This part lies on the back of the hand and carries one motor of a thumb exerciser. Measure from the motor's output axis, 5.5 mm out from its face: x to the thumb, y away from the hand, z to the fingers.
- Face toward the back of the hand at y = −35.5, which puts the skin at −36.5, under the liner. Height at most 35 mm, from z = 4 up.
- Motor holder on y = −24, with M2 screws at x ±19.5, z 9.5 and 27.5. Its ears are 8 mm high.
- Palm half: a tongue 17.6 mm high, centred on z = 19, turns on a 3 mm pin at (38, −43). Its heel must land on a face 3.5 mm inside that axis.
- Strap flap: a tongue 12.4 mm high, same centre, 3 mm pin at (−17, −32.5).
- Both pins have clips 27.4 mm apart.
- A flat lead of three 0.9 mm cores runs from the motor's plug to the palm half, with slack for 26° of opening. It crosses to that half at z = 17.5.
- The plug is 5.9 mm wide and 3.6 mm high. It stands at x = 2, z 27.9 to 31.5, reaches out to y = −26, and is passed through this part on its lead.
- A self-adhesive liner of closed-cell foam, 1 mm thick and 28 mm wide, lies on the hand's side and shuts the lead off from the skin. It is renewed for each wearer.
- Motor stall 1.1 N m. Worn on skin, wiped clean. Ten a year.

Two hinges, a motor seat and a lead channel in one small body suit powder printing in PA12, and ten a year would not pay for a mould. Each pair of knuckles is reamed in line to 3 mm, so that the pins turn freely.

The band is 30 mm high. It is 11.5 mm thick where it lies flat on the hand and 4 mm toward the flap. Toward the palm hinge it curves away from the holder, so two pads 9 mm deep carry the ears there. The screws go into M2 inserts in holes of 3 × 4.2 mm.

The knuckles span 27 mm, which leaves 0.2 mm to each clip. Those of the palm hinge are 4.4 mm high and those of the flap 7 mm, with 0.3 mm to each tongue. The web at x = 34.5 is the landing for the heel.

The lead lies in a channel 3.4 mm wide and 1.4 mm deep on the hand's side. A round pocket of 7 mm radius at the hinge stores its slack. The rims on the skin are broken by 0.6 mm.

The model, in build123d:

```python
"""Upper base. B is the motor's output axis, and lead B is the motor's lead."""

import math
from build123d import *

HINGE_TO_B = (-38, 43)  # with the band shut on a hand of 33
FLAP_HINGE = (-17, -32.5)  # from B
LEAD_IN = 0.3
EDGE = 0.6  # broken where the skin meets a print
HINGE_PIN_D = 3
INSERT_D = 3
INSERT_HOLE = 4.2
SERVO_H = 26
HORN_H = 4
PLUG_X = -2
PLUG_Z = 24
PLUG_W = 5.4
PLUG_T = 3.2
PLUG_PLAY = 0.5
PLUG_WAY = PLUG_W + 2 * PLUG_PLAY
PLATE_T = 3
SERVO_Z = PLATE_T / 2 + HORN_H
SEAT_Y = 24
HOLDER_CHAMFER = 2
EAR_X = 19.5
EAR_Z = (4, 22)
EAR_H = 8
EAR_TIP = 24
BAND_LOW, BAND_H = 4, 30
BAND_TOP, BAND_MID = BAND_LOW + BAND_H, BAND_LOW + BAND_H / 2
KNUCKLE_R, KNUCKLE_SPAN, TONGUE_H, KNUCKLE_PLAY = 4, 27, 17.6, 0.3
PAD_X = (14, 24.5)
BACK_PAD = 9
BACK_Y = -35.5  # the face that lies on the back of the hand
BACK_OUT = [(17, -29.5), (27, -32.5), (36, -36.5), (41.5, -41.5)]
BACK_FLAT, BACK_R, BACK_END = (-2.5, 12), 34, (35, -44)
BACK_STEP = [(BACK_FLAT[0], BACK_Y), (-4.3, -32.5), (-5, -28)]
BACK_NOTCH = (-1, 9, 4.5)  # from, to and depth of the plug's notch
BACK_BAND_END = 34.5
FLAP_KNUCKLE_R, FLAP_TONGUE_H = 3.5, 12.4
LEAD_BEND = 3.7
CHANNEL_W = 3.4
CHANNEL_DEPTH = 1.4
CHANNEL_Z = 17.5
SLACK_AT, SLACK_R = (9.5, 193), 7  # the pocket in which lead B has its slack, from the band's hinge
LOW = (Align.CENTER, Align.CENTER, Align.MIN)
HIGH = (Align.CENTER, Align.CENTER, Align.MAX)


def polar(length, degrees):
    return Vector(length * math.cos(math.radians(degrees)), length * math.sin(math.radians(degrees)))


def heading(a, b):
    return math.degrees(math.atan2(b.Y - a.Y, b.X - a.X))


def block(x0, x1, y0, y1, z0, z1, mode=Mode.ADD):
    with Locations(((x0 + x1) / 2, (y0 + y1) / 2, (z0 + z1) / 2)):
        Box(abs(x1 - x0), abs(y1 - y0), abs(z1 - z0), mode=mode)


def bore(d, depth):
    Cylinder(d / 2, depth, align=HIGH, mode=Mode.SUBTRACT)


def seat(d, depth):
    """A through bore with a lead-in at both mouths."""
    bore(d, depth)
    Cone(d / 2, d / 2 + LEAD_IN, LEAD_IN, align=HIGH, mode=Mode.SUBTRACT)
    with Locations((0, 0, -depth)):
        Cone(d / 2 + LEAD_IN, d / 2, LEAD_IN, align=LOW, mode=Mode.SUBTRACT)


def strap_runs(turns):
    """A strap laid round circles (centre, radius; left turns positive, its ends 0): each run's heading, and each turn's angle."""
    runs = [heading(a, b) - math.degrees(math.asin((rb - ra) / (b - a).length)) for (a, ra), (b, rb) in zip(turns, turns[1:])]
    return runs, [(out - into) % 360 if r > 0 else -((into - out) % 360) for into, out, (_, r) in zip(runs, runs[1:], turns[1:])]


def strap_point(turns, k, degrees, side=0):
    return turns[k][0] + polar(side - turns[k][1], degrees + 90)


def alongside(turns, side, cut=(0, 0)):
    """The same way, that far to its left, and cut shorter at its two ends."""
    runs, _ = strap_runs(turns)
    return [(strap_point(turns, 0, runs[0], side) + polar(cut[0], runs[0]), 0), *[(centre, r - side) for centre, r in turns[1:-1]],
            (strap_point(turns, -1, runs[-1], side) - polar(cut[1], runs[-1]), 0)]


def strap_line(turns):
    runs, angles = strap_runs(turns)
    with BuildLine(mode=Mode.PRIVATE) as line:
        for k, run in enumerate(runs):
            Line(strap_point(turns, k, run), strap_point(turns, k + 1, run))
            if k < len(angles):
                ThreePointArc([strap_point(turns, k + 1, run + share * angles[k]) for share in (0, 0.5, 1)])
    return line.wire()


def strap_section(turns, thickness, plane=Plane.XY):
    sides = [alongside(turns, side * thickness / 2) for side in (1, -1)]
    lines = [strap_line(side) for side in sides]
    with BuildSketch(plane) as section:
        with BuildLine():
            add(lines)
            for end in (0, -1):
                Line(sides[0][end][0], sides[1][end][0])
        make_face()
    return section.sketch


SERVO_ON_UPPER = Pos(0, 0, SERVO_Z) * Rot(0, 0, 180)
BACK_FACE = [(Vector(BACK_FLAT[0], BACK_Y), 0), (Vector(BACK_FLAT[1], BACK_Y - BACK_R), -BACK_R), (Vector(BACK_END), 0)]
EAR_SEATS = [Pos(side * EAR_X, SEAT_Y, z) * Rot(90, 0, 0) for side in (-1, 1) for z in EAR_Z]


def ear_pad(side, depth, ears):
    """A pad under one ear of the holder or under two, with their chamfered outline."""
    with BuildSketch(Plane.XZ.offset(-side * SEAT_Y), mode=Mode.PRIVATE) as pad:
        with Locations((sum(PAD_X) / 2, SERVO_Z + (ears[0] + ears[-1]) / 2)):
            Rectangle(PAD_X[1] - PAD_X[0], ears[-1] - ears[0] + EAR_H)
        chamfer(pad.vertices().group_by(Axis.X)[-1], HOLDER_CHAMFER)
    extrude(pad.sketch, amount=depth, dir=(0, side, 0))


def band_channel(face, hinge):
    """Lead B's channel along the hand's side of a band, and the pocket for its slack at the hinge."""
    extrude(strap_section(face, 2 * CHANNEL_DEPTH, Plane.XY.offset(CHANNEL_Z)), amount=CHANNEL_W / 2, both=True, mode=Mode.SUBTRACT)
    with Locations(Pos(Vector(hinge) + polar(*SLACK_AT)) * Pos(0, 0, CHANNEL_Z)):
        Cylinder(SLACK_R, CHANNEL_W, mode=Mode.SUBTRACT)


def plug_way(side, face_y, depth, to_x):
    """The servo's plug is passed through the band and plugged in before the holder is screwed on; its lead comes down the hand's side to the channel."""
    x, top = side * PLUG_X, SERVO_Z + SERVO_H + PLUG_PLAY
    block(x - PLUG_WAY / 2, x + PLUG_WAY / 2, side * SEAT_Y, face_y, SERVO_Z + PLUG_Z - LEAD_BEND - 1, top, Mode.SUBTRACT)
    block(x + side * PLUG_WAY / 2, to_x, face_y - side * depth, face_y, CHANNEL_Z - CHANNEL_W / 2, top - PLUG_T, Mode.SUBTRACT)


def skin_edges(part, line):
    """The upper and lower rims of a band on the hand's side."""
    rims = part.edges().group_by(Axis.Z)[0] + part.edges().group_by(Axis.Z)[-1]
    return [e for e in rims if line.distance_to(Vector((e @ 0.5).X, (e @ 0.5).Y)) < 0.01]


hinge, back_line = (-HINGE_TO_B[0], -HINGE_TO_B[1]), strap_line(BACK_FACE)
with BuildPart() as base:
    with BuildSketch(Plane.XY.offset(BAND_LOW)):
        with BuildLine():
            Polyline((-EAR_TIP, -SEAT_Y), (BACK_OUT[0][0], -SEAT_Y), BACK_OUT[0])
            Spline(BACK_OUT)
            Line(BACK_OUT[-1], BACK_END)
            add(back_line)
            ThreePointArc(BACK_STEP)
            Polyline(BACK_STEP[-1], (-EAR_TIP, BACK_STEP[-1][1]), (-EAR_TIP, -SEAT_Y))
        make_face()
    extrude(amount=BAND_H)
    chamfer(skin_edges(base, back_line), EDGE)
    with Locations((*hinge, BAND_MID)):
        Cylinder(KNUCKLE_R, KNUCKLE_SPAN)
    for z in EAR_Z:
        ear_pad(-1, BACK_PAD, [z])
    # knuckles of the band hinge: stepped for the clips, and open between them for the tongue
    for side in (-1, 1):
        block(BACK_BAND_END, 2 * hinge[0], hinge[1] + 1.5 * KNUCKLE_R, 2 * hinge[1], BAND_MID + side * KNUCKLE_SPAN / 2, BAND_MID + side * BAND_H, Mode.SUBTRACT)
        with Locations((*hinge, BAND_MID + side * (KNUCKLE_SPAN + BAND_H) / 2)):
            Cylinder(KNUCKLE_R + 0.5, BAND_H, mode=Mode.SUBTRACT)
    gap = TONGUE_H + 2 * KNUCKLE_PLAY
    block(BACK_BAND_END, 2 * hinge[0], -SEAT_Y, 2 * hinge[1], BAND_MID - gap / 2, BAND_MID + gap / 2, Mode.SUBTRACT)
    with Locations((*hinge, BAND_MID)):
        Cylinder(KNUCKLE_R + 1, gap, mode=Mode.SUBTRACT)
    # knuckles of the flap hinge
    for side in (-1, 1):
        with BuildSketch(Plane.XY.offset(BAND_MID + side * KNUCKLE_SPAN / 2)):
            with Locations(FLAP_HINGE):
                Circle(FLAP_KNUCKLE_R)
                Polygon((FLAP_KNUCKLE_R, 0), (FLAP_KNUCKLE_R + 1, 5), (-FLAP_KNUCKLE_R - 3, 5), (-FLAP_KNUCKLE_R, 0), align=None)
        extrude(amount=-side * ((KNUCKLE_SPAN - FLAP_TONGUE_H) / 2 - KNUCKLE_PLAY))
    with Locations([(*p, BAND_MID + KNUCKLE_SPAN / 2) for p in (hinge, FLAP_HINGE)]):
        seat(HINGE_PIN_D, KNUCKLE_SPAN)
    with Locations([SERVO_ON_UPPER * s for s in EAR_SEATS]):
        bore(INSERT_D, INSERT_HOLE)
    # the plug's notch; lead B's way under the liner
    block(*BACK_NOTCH[:2], -SEAT_Y, -SEAT_Y - BACK_NOTCH[2], SERVO_Z + PLUG_Z - PLUG_T, BAND_TOP, Mode.SUBTRACT)
    plug_way(-1, BACK_Y, CHANNEL_DEPTH, PLUG_WAY)
    band_channel(alongside(BACK_FACE, 0, (-PLUG_X - BACK_FLAT[0], 0)), hinge)

result = base.part
```
